Design the column that guides a film carriage up and down. The datum is the axis of an M12 hinge bolt that crosses it. The column reaches from 430 mm below to 1,700 mm above.

- It stands between steel cheeks 123 mm apart. A control plate lies 49 mm in front of the datum, the carriage's beam 165 mm behind.
- The trolley, a bar 50 mm wide, runs 105 to 165 mm behind. It has rollers 40 mm in diameter and 16 mm wide, 104 mm over their outer faces, with axes about 122 mm behind.
- A chain 17 mm wide runs 81.5 mm behind, from 42 mm right to 22 mm left of centre.
- Three cables of up to 8 mm need their own channel. They enter on the right, 120 mm above the datum, through a grommet in a 20 mm hole.
- A foot block goes on the lower end, a motor bracket on the upper.
- A cable duct is screwed to the right side, level with the bolt, by three M5 at 200, 550 and 900 mm above it.
- A head cover takes an M6 in front and one on each side, 1,682.5 mm above. At the same height a stop bar lies across the tracks, 122 mm behind, held by an M6 through each side wall.
- Two limit flags sit on the rear face, 42 mm off centre, each on two M5 20 mm apart: the left one 90 mm below the datum, the right one 1,640 mm above.

Film pulls sideways with 100 N, up to 1,383 mm above the bolt. 250 a year.

Roller tracks, chain space and cable channel run the full length, and 250 columns a year use over 500 m of section. That justifies an extrusion die; 6063-T6 is sawn to 2,130 mm and drilled.

The section is 120 x 185 mm, leaving 1.5 mm to each cheek for shims. The front chamber is closed, carries the cables and gives the stiffness. Counting it alone, 138 N m at the bolt makes about 2 MPa, and the column bends by 0.3 mm at the film.

Behind a 5 mm web lies the chain's space, then the tracks: 41.5 mm deep for 40 mm rollers, between ribs and lips 6 mm thick. The trolley reaches out through a 56 mm slot.

Four screw ports in the front chamber are tapped M8 at both ends for foot and bracket. They are slit open to the chamber, so the die needs no mandrel for them. The side walls thicken to 9 mm at the hinge bolt.

The part in CadQuery (millimetres):

```python
"""Mast. The origin is at its lower end, in the middle of its width, 430 below the hinge bolt's axis and 157 in front of it; y points to the rear and x to the left.
MAST_Z and the other heights among the constants count from the floor, 130 below that end."""

import cadquery as cq

SIDES = (1, -1)
CLEAR = {3: 3.4, 4: 4.5, 5: 5.5, 6: 6.6, 8: 9, 10: 11, 12: 13}
MAST_X, MAST_FRONT, MAST_REAR, MAST_Z, MAST_TOP, MAST_WALL, MAST_R = 60, 120, 305, 130, 2260, 5, 8
MAST_Y = (MAST_FRONT + MAST_REAR) / 2
GROOVE_W, GROOVE_DEEP, SIDE_GROOVES, FRONT_GROOVE = 8, 2, (136, 204, 262), 38
WEB_Y, SLOT_X, LIP_T, RIB_X, PORT_X, PORT_Y, PORT_D, PORT_SLIT, BOSS_WALL = 213, 28, 6, 34, 46, (134, 180), 19, 3, 9  # inside of the section
TRACK_REAR, TRACK_PLAY = MAST_REAR - LIP_T, 1.5  # room for the scatter of extruding and coating; the overhang of the carriage takes it up
HINGE_Y = 157
HINGE_Z = 560
HINGE_HOLE = 12.5
MAST_CABLE_Z = 680
MAST_CABLE_D = 20
DUCT_Z = 700
DUCT_SCREWS = (60, 410, 760)
HEAD_SCREW_Z = 2242.5
LIFT = 1600
LIFT_DOWN = 20
TRACK_ROLLER_D = 40
TRACK_Y = TRACK_REAR - TRACK_ROLLER_D / 2
LIMITS = [(42, 505), (-42, 590)]
FLAG = (20, 40, 6)
FLAG_LEADS = (5, 10)
FLAG_SCREW = 10

PORTS = [(s * PORT_X, y) for s in SIDES for y in PORT_Y]
FLAGS = [(x, z + rise + s * (lead - FLAG[1] / 2)) for (x, z), rise, lead, s in zip(LIMITS, (-LIFT_DOWN, LIFT), FLAG_LEADS, SIDES)]
FLAG_SCREWS = [(x, z + s * FLAG_SCREW) for x, z in FLAGS for s in SIDES]


def rounded_bar(width, y0, y1, radius, length):
    """An upright bar from y0 to y1 with rounded corners."""
    return (
        cq.Workplane("XY")
        .box(width, y1 - y0, length, centered=(True, True, False))
        .edges("|Z")
        .fillet(radius)
        .translate((0, (y0 + y1) / 2, 0))
    )


def mast_profile(length):
    """The extrusion: a closed front chamber for the cables, an open rear one for chain and trolley."""
    inside, rib = MAST_X - MAST_WALL, TRACK_REAR - TRACK_ROLLER_D - TRACK_PLAY
    profile = rounded_bar(2 * MAST_X, MAST_FRONT, MAST_REAR, MAST_R, length)
    for y0, y1, x in (
        (MAST_FRONT + MAST_WALL, WEB_Y, inside),
        (WEB_Y + MAST_WALL, rib - LIP_T, inside),
        (rib, TRACK_REAR, inside),
        (WEB_Y + 20, TRACK_Y, RIB_X),
        (TRACK_Y, MAST_REAR + 5, SLOT_X),
    ):
        profile = profile.cut(rounded_bar(2 * x, y0, y1, 1, length))
    return (
        profile
        .pushPoints(PORTS)
        .circle(PORT_D / 2)
        .extrude(length)
        .pushPoints([(s * (PORT_X + 5), y) for s in SIDES for y in PORT_Y])
        .rect(10, PORT_D)
        .extrude(length)
        .pushPoints([(s * (MAST_X - BOSS_WALL / 2), HINGE_Y) for s in SIDES])
        .rect(BOSS_WALL, PORT_Y[1] - PORT_Y[0])
        .extrude(length)
        .pushPoints([(s * PORT_X, PORT_Y[0] - 5) for s in SIDES])
        .rect(PORT_D, 10)
        .extrude(length)
        # screw ports at the core size of M8
        .pushPoints(PORTS)
        .circle(3.4)
        .extrude(length, combine="cut")
        # open to the chamber, so that the die needs no mandrel for them
        .pushPoints([(s * (PORT_X - PORT_D / 2), y) for s in SIDES for y in PORT_Y])
        .rect(PORT_D, PORT_SLIT)
        .extrude(length, combine="cut")
        .pushPoints([(s * MAST_X, y) for s in SIDES for y in SIDE_GROOVES])
        .rect(2 * GROOVE_DEEP, GROOVE_W)
        .extrude(length, combine="cut")
        .pushPoints([(s * FRONT_GROOVE, MAST_FRONT) for s in SIDES])
        .rect(GROOVE_W, 2 * GROOVE_DEEP)
        .extrude(length, combine="cut")
    )


def side_bore(s, spots, d, depth):
    """Round bores into one side of the mast, at spots given as (y, z)."""
    return cq.Workplane("YZ", origin=(s * MAST_X, 0, 0)).pushPoints(spots).circle(d / 2).extrude(-s * depth)


length = MAST_TOP - MAST_Z
head_z = HEAD_SCREW_Z - MAST_Z
mast = (
    mast_profile(length)
    # M8 at both ends
    .cut(cq.Workplane("XY").pushPoints(PORTS).circle(4).extrude(24))
    .cut(cq.Workplane("XY", origin=(0, 0, length)).pushPoints(PORTS).circle(4).extrude(-24))
    .cut(side_bore(-1, [(HINGE_Y, MAST_CABLE_Z - MAST_Z)], MAST_CABLE_D, BOSS_WALL))
    # M6
    .cut(cq.Workplane("XZ", origin=(0, MAST_FRONT, 0)).pushPoints([(0, head_z)]).circle(3).extrude(-MAST_WALL))
    # M5
    .cut(
        cq.Workplane("XZ", origin=(0, MAST_REAR, 0))
        .pushPoints([(x, z - MAST_Z) for x, z in FLAG_SCREWS])
        .circle(2.5)
        .extrude(LIP_T)
    )
    .cut(side_bore(-1, [(HINGE_Y, DUCT_Z + z - MAST_Z) for z in DUCT_SCREWS], 5, BOSS_WALL))  # M5
)
for s in SIDES:
    mast = (
        mast
        .cut(side_bore(s, [(HINGE_Y, HINGE_Z - MAST_Z)], HINGE_HOLE, BOSS_WALL))
        .cut(side_bore(s, [(HINGE_Y, head_z)], 6, BOSS_WALL))  # M6
        .cut(side_bore(s, [(TRACK_Y, head_z)], CLEAR[6], MAST_WALL))
    )

result = mast
```
